A welded robot hull needs its front end closed against rain and spray. Datum: midway between the axles on the hull's centreline, at ground level, x rearward, z up, mm.
- Lower edge: meets a 1.5 mm belly sheet along (x, y, z) = (-450, ±252.5, 205), (-480, ±140, 254).
- Upper edge: meets a 1.2 mm top sheet along (-450, ±252.5, 434), (-480, ±140, 423).
- Sides: meet 1.5 mm side walls at x = -450.
- All edges are seam welded and ground flush.
- The front tyres reach x = -522, so it takes knocks from branches and stones but no kerb.
- Nothing mounts on it.
- 200 a year.

The four edges leave a flat front, 280 wide and 169 high, with a cheek on each side that runs back 30 mm over 112.5 mm. Three separate plates would add two upright seams to weld, grind and keep tight. I fold the piece from one laser-cut blank instead, with two shallow bends of about 15 degrees.

The tyres meet kerbs and walls first, so 1.2 mm DC01 is enough for branches and stones, and matches the top sheet that it is welded to. A post or trunk that fits between the tyres strikes the nose first, and can dent it. The two bends also stiffen the wide front.

The blank's edges are set back from the neighbours' outer faces to suit their thickness. This leaves an open corner that the weld bead fills and that can be ground flush. There are no holes, so nothing here needs a seal.

The part in CadQuery (millimetres):

```python
"""Nose."""

import math
import cadquery as cq

SHEET = 1.5
SKIN = 1.2
HALF_W = 505 / 2
FLOOR_Z, TOP_Z = 150, 455
NOSE_X, NOSE_HALF_W, CHEEK_X = -480, 140, -450
NOSE_TOP_Z, CHIN_Z = 423, 254
BROW_X = -396  # front end of the level top
FLOOR_FRONT_X = -416
CHEEK_TOP_Z = TOP_Z + (NOSE_TOP_Z - TOP_Z) * (CHEEK_X - BROW_X) / (NOSE_X - BROW_X)
CHEEK_LOW_Z = FLOOR_Z + (CHIN_Z - FLOOR_Z) * (CHEEK_X - FLOOR_FRONT_X) / (NOSE_X - FLOOR_FRONT_X)

# The cheek's outward face, with x running back from the sharp nose corner and y up
CHEEK_RUN, CHEEK_SPREAD = CHEEK_X - NOSE_X, HALF_W - NOSE_HALF_W
CHEEK_L = math.hypot(CHEEK_RUN, CHEEK_SPREAD)
CHEEK = cq.Plane(
    origin=(NOSE_X, -NOSE_HALF_W, 0),
    xDir=(CHEEK_RUN, -CHEEK_SPREAD, 0),
    normal=(-CHEEK_SPREAD, -CHEEK_RUN, 0),
)
BEND = math.atan2(CHEEK_RUN, CHEEK_SPREAD)
BEND_SETBACK = 2 * SKIN * math.tan(BEND / 2)

# Outward normals of the neighbouring sheets
BROW = cq.Vector(NOSE_TOP_Z - TOP_Z, 0, BROW_X - NOSE_X).normalized()
CHIN = cq.Vector(FLOOR_Z - CHIN_Z, 0, NOSE_X - FLOOR_FRONT_X).normalized()


def cheek_setback(normal, thick, rise):
    """Vertical setback of a sloping cheek edge that butts against a neighbour."""
    return thick * CHEEK.zDir.cross(normal).Length * math.hypot(CHEEK_L, rise) / CHEEK_L


front_top = NOSE_TOP_Z - SKIN * abs(BROW.z)
front_low = CHIN_Z + SHEET * abs(CHIN.z)
front_half_w = NOSE_HALF_W - BEND_SETBACK

top_rise, low_rise = CHEEK_TOP_Z - NOSE_TOP_Z, CHEEK_LOW_Z - CHIN_Z
top_z = NOSE_TOP_Z - cheek_setback(BROW, SKIN, top_rise)
low_z = CHIN_Z + cheek_setback(CHIN, SHEET, low_rise)
s0, s1 = BEND_SETBACK, CHEEK_L - SHEET * CHEEK_SPREAD / CHEEK_L
top0, top1 = (top_z + top_rise * s / CHEEK_L for s in (s0, s1))
low0, low1 = (low_z + low_rise * s / CHEEK_L for s in (s0, s1))

front = cq.Workplane("XY", origin=(NOSE_X, 0, front_low)).box(
    SKIN, 2 * front_half_w, front_top - front_low, centered=(False, True, False)
)
cheek = (
    cq.Workplane(CHEEK)
    .polyline([(s0, low0), (s1, low1), (s1, top1), (s0, top0)])
    .close()
    .extrude(-SKIN)
)

bend_low, bend_top = max(front_low, low0), min(front_top, top0)
bend = (
    cq.Workplane("XZ", origin=(NOSE_X + 2 * SKIN, -front_half_w, 0))
    .polyline([(-2 * SKIN, bend_low), (-SKIN, bend_low), (-SKIN, bend_top), (-2 * SKIN, bend_top)])
    .close()
    .revolve(math.degrees(BEND), (0, 0, 0), (0, 1, 0))
)

side = bend.union(cheek)
result = front.union(side).union(side.mirror("XZ"))
```
